- Job: holds one end of an upright 16 mm guide rod that steers a height-adjustable capping head.
- Datum: the rod's axis, and the plane where the rod enters the support. The two planes on one rod face each other, 268 mm apart.
- Lower end: fixed to a column, a flat face 40 mm wide, 21 mm from the axis, with an 8 mm slot on its centre for an M6 slot nut.
- Upper end: fixed to the edge of a bridge plate, also 21 mm from the axis. The edge is 25 mm high and starts at the datum plane; it can be threaded.
- The rod must be held endwise by the two supports alone.
- Load: up to 210 N from the rod towards the column.
- 800 a year; one piece should serve both ends. Indoors, damp cloths.

Both seats lie 21 mm from the rod, so one block turned upside down fits column and bridge. It is 25 mm high, to match the bridge's edge, 40 mm wide like the column, and 37 mm deep.

The rod stands in a blind 16.1 mm bore, 10 mm deep. With a floor at each end it cannot move endwise and needs no thread or clamp. The pressure is 210 / (16 × 10) = 1.3 MPa, which aluminium bears easily, and the load pushes the block against its seat.

One M6 screw crosses below the rod, 18 mm from the datum plane. Its 11 mm counterbore then passes 2.5 mm under the bore's floor. The head is sunk 10 mm, so nothing sticks out and 27 mm of block is clamped.

The block is milled from 6061-T6 with the rod's seat from above, then counterbored from the side and anodised.

The model, in OpenSCAD:

```openscad
// Guide support.

$fn = 96;

CLEAR_6 = 6.6;
HEAD_6 = 10;
PROFILE = 40;
PORTAL_X = 180;
BRIDGE_T = 25;
GUIDE_X = 119;
GUIDE_D = 16;
GUIDE_SEAT = 10;
GUIDE_W = 37;

GUIDE_BACK = PORTAL_X - PROFILE - GUIDE_X;

SCREW_Z = -18;
HEAD_DEPTH = 10;
eps = 0.01;

module guide_support() {
    difference() {
        translate([GUIDE_BACK - GUIDE_W, -PROFILE / 2, -BRIDGE_T])
            cube([GUIDE_W, PROFILE, BRIDGE_T]);

        translate([0, 0, -GUIDE_SEAT])
            cylinder(d = GUIDE_D + 0.1, h = GUIDE_SEAT + eps);

        translate([GUIDE_BACK - GUIDE_W - eps, 0, SCREW_Z])
            rotate([0, 90, 0]) {
                cylinder(d = CLEAR_6, h = GUIDE_W + 2 * eps);
                cylinder(d = HEAD_6 + 1, h = HEAD_DEPTH + eps);
            }
    }
}

guide_support();
```
